The seal between a servo motor's terminal box and the housing it stands on. It must stop dust and splashes at up to 100 °C, over faces that are only roughly flat.

Datum: middle of the box's underside, x toward the rear. The housing's flat top is 61 mm wide in y; the box's flat underside reaches x = −29 in front and 31 behind. Metal feet on the box keep the faces exactly 1 mm apart and carry the screws: a bar 8.2 mm wide with round ends centred at (−22.5, ±23), and discs of 8.2 mm at (20, ±23) and (−3, 23). These are their sizes at the box; toward the housing they taper by 0.6 mm a side. They must touch bare metal. Leads rise through a slot in the housing, 38 mm long in y and 14 wide, centred at x = 11.5. The screws are small, so the seal must give way easily. 3,000 a year.

A solid rubber sheet would fight the small screws over an area this large. Closed-cell silicone sponge gives way easily, doesn't soak up water and stands the heat. I take it 1.5 mm thick: the feet stop it at 1 mm, so it is squeezed by a third however hard the screws are turned.

The outline is 58 × 61 mm with R2 corners, which fills the width of the housing's top and stays on the flat of the box. The feet come through openings of their own shape, so they also locate the sheet and no sponge gets under the metal contact. The lead slot is cut to match the housing's. The narrowest strip left is 2.4 mm, in front of the bar, enough to handle and to seal. A steel-rule die cuts everything in one stroke.

The part in CadQuery (millimetres):

```python
"""Box gasket. x and y count from the brief's datum; z = 0 is the sheet's lower face, which lies on the housing."""

import cadquery as cq

GASKET_T, BOX_GASKET_L, BOX_GASKET_W = 1.5, 58, 61
FOOT_D = 8.2
BOX_SCREW_X = (-22.5, 20)
BOX_SCREW_Y = 23
LEAD_SLOT_X = 11.5
LEAD_SLOT_L = 38
LEAD_SLOT_W = 14
EARTH_XY = (-3, 23)
BOX_SCREWS = [(x, side * BOX_SCREW_Y) for x in BOX_SCREW_X for side in (-1, 1)]


def base_feet(height):
    """The feet under the box's screws: a bar at the front, which also takes the screws of a terminal board inside the box, and three round ones."""
    return (
        cq.Workplane("XY")
        .pushPoints([(BOX_SCREW_X[0], 0)])
        .slot2D(2 * BOX_SCREW_Y + FOOT_D, FOOT_D, 90)
        .pushPoints(BOX_SCREWS[2:] + [EARTH_XY])
        .circle(FOOT_D / 2)
        .extrude(height)
    )


lead_slot = (
    cq.Workplane("XY")
    .center(LEAD_SLOT_X, 0)
    .slot2D(LEAD_SLOT_L, LEAD_SLOT_W, 90)
    .extrude(GASKET_T)
)

result = (
    cq.Workplane("XY")
    .box(BOX_GASKET_L, BOX_GASKET_W, GASKET_T, centered=(True, True, False))
    .edges("|Z")
    .fillet(2)
    .cut(lead_slot)
    .cut(base_feet(GASKET_T))
)
```
